For training, a bomb disposal robot carries an inert dummy in place of its real tool, and this is the dummy's rear section. It screws into the middle section by an M68 x 2 thread, 14 mm long. Behind that joint the outline must copy the real tool, so that clearances and handling are the same: 88 mm in diameter for 12 mm, 86 to 36 mm, a groove of 81 to 38 mm, 84 to 42.5 mm, a taper to 79 at 45 mm, then 52 to the end at 82 mm. To balance like the real tool it should weigh 0.6 to 0.7 kg. It must be plainly inert, with no opening to the outside. It gets rain and rough handling. One per robot, 50 a year.

Outline and thread are given, so what remains to settle is the weight and the marking. In solid aluminium the shape has a volume of 389 cm³ and would weigh 1.05 kg. A blind bore from the threaded end, 60 in diameter and 52 deep, takes out 147 cm³ and brings it to 0.65 kg. Screwed together, the bore is shut in, and the rear 44 mm stay solid, so nothing passes through.

None of that shows from outside, though, and without a mark the part could be taken for the real tool. So the word INERT stands on two opposite sides of the 86 mm band, engraved 0.3 deep in letters 10 mm high. It runs round the band, because it is 36 mm long and the band only 24 wide.

I turn it from 6061 bar in two holdings, one for each end. A 1 mm cutter then engraves the two words on a mill. The bore leaves 2.5 mm of wall at the thread's relief, the thinnest place, which is ample for a part that carries only its own weight. The relief is 4 wide, so the thread can run out and the 88 mm shoulder seats flat on the middle section.

The square edges at the groove and behind the 88 mm band are broken by 0.3, because hands grip the part there.

The part in CadQuery (millimetres):

```python
"""Dummy tail. z runs rearward along its axis, and the face of the joint, from which the brief measures, is at z = 67."""

import math
import cadquery as cq

TAIL_SEAM = 67
TAIL_END = 149
EDGE_BREAK = 0.3


def half_section(outline):
    """The sketch that is revolved about z, from points (diameter, z)."""
    return cq.Workplane("XZ").polyline([(d / 2, z) for d, z in outline]).close()


def neck(body, d, start, end):
    """Turns a groove down to that diameter in the body."""
    groove = half_section([(d, start), (d + 20, start), (d + 20, end), (d, end)])
    return body.cut(groove.revolve(360, (0, 0, 0), (0, 1, 0)))


def break_rims(body, *rims):
    """Chamfers round edges (diameter, z) of the body."""
    return (
        body.edges("%CIRCLE")
        .filter(lambda edge: any(math.dist((2 * edge.radius(), edge.arcCenter().z), rim) < 0.01 for rim in rims))
        .chamfer(EDGE_BREAK)
    )


TAIL_THREAD = 68
TAIL_SPIGOT = 14
TAIL_ROOM = (60, 52)
TAIL_FRONT = [(65, TAIL_SEAM - TAIL_SPIGOT), (TAIL_THREAD, TAIL_SEAM - TAIL_SPIGOT + 1.5), (TAIL_THREAD, TAIL_SEAM), (86, TAIL_SEAM), (88, TAIL_SEAM + 1)]  # M68 x 2
TAIL_BACK = [(50, TAIL_END), (52, TAIL_END - 1), (52, 112), (79, 112), (84, 109.5), (84, 103), (86, 103), (86, 79), (88, 79)]
TAIL_RELIEF, TAIL_RING = (65, TAIL_SEAM - 4, TAIL_SEAM), (81, 103, 105)
TAIL_RIMS = [(TAIL_BACK[4][0], TAIL_RING[2]), TAIL_BACK[6], TAIL_BACK[-1]]  # both sides of the ring groove, rear edge of the 88 mm band
BAND_D, BAND_MID = TAIL_BACK[6][0], (TAIL_BACK[6][1] + TAIL_BACK[7][1]) / 2
MARK_L, MARK_H, MARK_DEEP = 36, 10, 0.3
STEM = [(0, 0), (1.5, 0), (1.5, 10), (0, 10)]
MARK = [  # where each letter starts, and its outline, so that no font is needed
    (0, STEM),  # I
    (3.5, [(0, 0), (1.5, 0), (1.5, 7.2), (5.5, 0), (7, 0), (7, 10), (5.5, 10), (5.5, 2.8), (1.5, 10), (0, 10)]),  # N
    (12.5, [(0, 0), (6, 0), (6, 1.5), (1.5, 1.5), (1.5, 4.25), (5, 4.25), (5, 5.75), (1.5, 5.75), (1.5, 8.5), (6, 8.5), (6, 10), (0, 10)]),  # E
    (20.5, STEM), (20.5, [(1, 8.5), (5, 8.5), (5, 5.5), (1, 5.5), (1, 4), (3, 4), (5, 0), (6.7, 0), (4.7, 4), (6.5, 4), (6.5, 10), (1, 10)]),  # R
    (29, [(0, 8.5), (2.75, 8.5), (2.75, 0), (4.25, 0), (4.25, 8.5), (7, 8.5), (7, 10), (0, 10)])]  # T

mark = cq.Workplane("XY")  # what the engraving takes out of the 86 mm band, on two opposite sides
for way in (-1, 1):
    side = cq.Plane(origin=(0, way * 30, BAND_MID), xDir=(-way, 0, 0), normal=(0, way, 0))
    for x, outline in MARK:
        letter = cq.Workplane(side).center(x - MARK_L / 2, -MARK_H / 2).polyline(outline).close().extrude(20)
        mark = mark.union(letter)
core = cq.Workplane("XY", origin=(0, 0, BAND_MID)).cylinder(2 * MARK_H, BAND_D / 2 - MARK_DEEP)
mark = mark.cut(core)  # the depth is the same all round

(room, deep), start = TAIL_ROOM, TAIL_FRONT[0][1]
tail = half_section(
    [(room, start), *TAIL_FRONT, *TAIL_BACK[::-1], (0, TAIL_END), (0, start + deep), (room, start + deep)]
).revolve(360, (0, 0, 0), (0, 1, 0))
tail = neck(tail, *TAIL_RELIEF)
tail = neck(tail, *TAIL_RING)
tail = break_rims(tail, *TAIL_RIMS)

result = tail.cut(mark)
```
